Stacked 50 mm long, these sheets form the stator core of an eight-pole servo motor that turns at 3,000 rpm, so its field alternates at 200 Hz with 1 mWb a pole. The stack is held by its fit alone in an aluminium housing bored 140 mm, which reaches 110 °C and must still pass 26 N m; inside it runs a rotor 86.1 mm across. Eighteen coils, one side to a slot, each put 64 wires of 0.75 mm with a 0.25 mm liner into the slots, and the motors number 5,000 a year.

At 200 Hz a solid core would be heated by eddy currents, so it is built from 0.5 mm electrical steel: 100 sheets a motor, half a million a year, which pays for a progressive die.

Eighteen coils need 36 slots. The teeth are parallel and 4.4 mm wide, and carry about 1.25 T from 0.71 T in the gap. The yoke behind the slots is 8.6 mm and carries half a pole's flux at about 1.2 T. Each slot has some 79 mm², of which the bare copper takes 28. Its mouth is 2 mm, wide enough for single wires.

The bore is 88 mm, which leaves 0.95 mm round the rotor. Outside, the sheet is 140.22 mm: the 0.22 mm over the housing's bore is the shrink fit, of which about 0.08 is left hot. Six small notches take the weld seams below the surface. The slots are punched in two stations, to keep the die strong.

The part in CadQuery (millimetres):

```python
"""Stator sheet."""

import math
import cadquery as cq

SHEET_T = 0.5
STATOR_D, STATOR_BORE, SLOTS, TOOTH_W, SLOT_MOUTH = 140, 88, 36, 4.4, 2
SLOT_TOP, SLOT_BOTTOM, SLOT_R = 45.6, 61.5, 1.2
WELD_NOTCHES, NOTCH_D = 6, 4
SHRINK_FIT = 0.22


def slope(degrees):
    return math.tan(math.radians(degrees))


SLOT_PITCH = 360 / SLOTS


def slot_half(x):
    """Half the width of the slot on the X axis, between parallel teeth."""
    return x * slope(SLOT_PITCH / 2) - TOOTH_W / 2 / math.cos(math.radians(SLOT_PITCH / 2))


def slot_punch():
    upper = [
        (STATOR_BORE / 2 - 1, SLOT_MOUTH / 2),
        (SLOT_TOP - 0.7, SLOT_MOUTH / 2),
        (SLOT_TOP, slot_half(SLOT_TOP)),
        (SLOT_BOTTOM, slot_half(SLOT_BOTTOM)),
    ]
    return (
        cq.Workplane("XY")
        .polyline([(x, -y) for x, y in upper] + upper[::-1])
        .close()
        .extrude(SHEET_T)
        .edges("|Z and >X")
        .fillet(SLOT_R)
    )


punch = slot_punch().val()
slots = (
    cq.Workplane("XY")
    .polarArray(0, 0, 360, SLOTS)
    .eachpoint(lambda loc: punch.moved(loc))
)

sheet = (
    cq.Workplane("XY")
    .circle((STATOR_D + SHRINK_FIT) / 2)
    .circle(STATOR_BORE / 2)
    .extrude(SHEET_T)
)

# the stack's weld seams lie in these
notches = (
    cq.Workplane("XY")
    .polarArray(STATOR_D / 2 + 0.8, SLOT_PITCH / 2, 360, WELD_NOTCHES)
    .circle(NOTCH_D / 2)
    .extrude(SHEET_T)
)

result = sheet.cut(notches).cut(slots)
```
